A ring holds the nozzle on a robot's large water monitor, and crews must be able to change nozzles quickly. Heights are in mm along the jet from the outlet's face.

- The outlet's rim is 115 across and plain down to -28; a bead below it lets the ring slide down by only about 11 mm. A circlip, 122 outside, sits on the rim from -10 to -7, in a groove 111 across. The ring goes on first and pulls against the circlip's underside.
- The nozzle has a male thread M126 x 2 from -7 to 13, and a 138 body from 17 up. An actuator overhangs from 18.
- Turning the ring must draw the nozzle down on its gasket, 114 outside.
- Up to 16 bar with the flow blocked.
- It is turned with a hook spanner or a mallet, by gloved crews.
- Wet, often dirty. 40 a year.

Blocked, the water pushes with 1.6 x π/4 x 114² = 16.3 kN. The ring takes this from the thread to a lip behind the circlip. The lip's bore is 115.3, and it bears from there out to 118, the outside of the circlip that I ask for below. That is about 495 mm², at 33 MPa, which 6061-T6 carries easily.

The thread runs from -6 to 16, with a run-out groove below it, and 19 mm of it engage. The top stops 1 mm short of the nozzle's body, so the gasket closes before the ring does. The lip fills the rest of the rim, down to -27.5.

A circlip 122 outside can't follow the ring down through its thread. It is 5.5 wide, so it opens to 126 as it passes over the rim, and the ring's thread is only 123.8 across its crests. The ring would have to slide down 23 mm to clear it, and the bead stops it after 11. Such a circlip could only ride down inside the ring, in the run-out groove, which is 4 long and 126.6 across. There it has 0.3 mm a side to spare when it opens, as both slide over a cone on to the rim. That is tight. So I ask the outlet's designer for a circlip 3.5 wide, 118 outside, 3 thick as before and in the same groove in the rim. It opens to only 122 and passes the thread by itself, with 0.9 mm a side to spare. The ring needs no other shape for it, and keeps its run-out groove for the threading tool.

The outside is 138, flush with the nozzle. Four lugs, 16 wide, stand about 5 mm proud for spanner or mallet. They end at 12, below the actuator.

I turn and thread it from 6061-T6 tube, leaving a band from which the lugs are milled. Hard anodising protects the thread from wear and grit.

The model, in OpenSCAD:

```openscad
// Front coupling ring.

$fn = 192;

RELIEF = 4;
RIM_H = 28;

// Nozzle diameters
rim = 115;
thread = 126;
ring = 138;

COUPLING_LIP = -10;
COUPLING_TOP = 16;
COUPLING_LUGS = [45, 135, 225, 315];
LUG_R = 74;
LUG_W = 16;
LUG_Z = [-18, 12];

// The coupling ring as turned, with a band that its lugs are milled from.
module coupling_blank() {
    lip = rim / 2 + 0.15;
    bore = thread / 2;
    r = ring / 2;
    bottom = 0.5 - RIM_H;

    rotate_extrude()
        polygon([
            [lip, bottom + 0.5],
            [lip + 0.5, bottom],
            [r - 1, bottom],
            [r, bottom + 1],
            // lug band
            [r, LUG_Z[0]],
            [LUG_R, LUG_Z[0]],
            [LUG_R, LUG_Z[1]],
            [r, LUG_Z[1]],
            [r, COUPLING_TOP - 1],
            [r - 1, COUPLING_TOP],
            [bore, COUPLING_TOP],
            // thread relief
            [bore, COUPLING_LIP + RELIEF],
            [bore + 0.3, COUPLING_LIP + RELIEF],
            [bore + 0.3, COUPLING_LIP],
            [lip, COUPLING_LIP]
        ]);
}

module coupling_outline() {
    fillet = 7;

    offset(r = -fillet) offset(delta = fillet) {
        circle(ring / 2 + 0.3);
        for (angle = COUPLING_LUGS)
            rotate(angle)
                translate([0, -LUG_W / 2])
                    square([LUG_R + 8, LUG_W]);
    }
}

module make_coupling_ring() {
    intersection() {
        coupling_blank();
        translate([0, 0, -RIM_H])
            linear_extrude(2 * RIM_H)
                coupling_outline();
    }
}

make_coupling_ring();
```
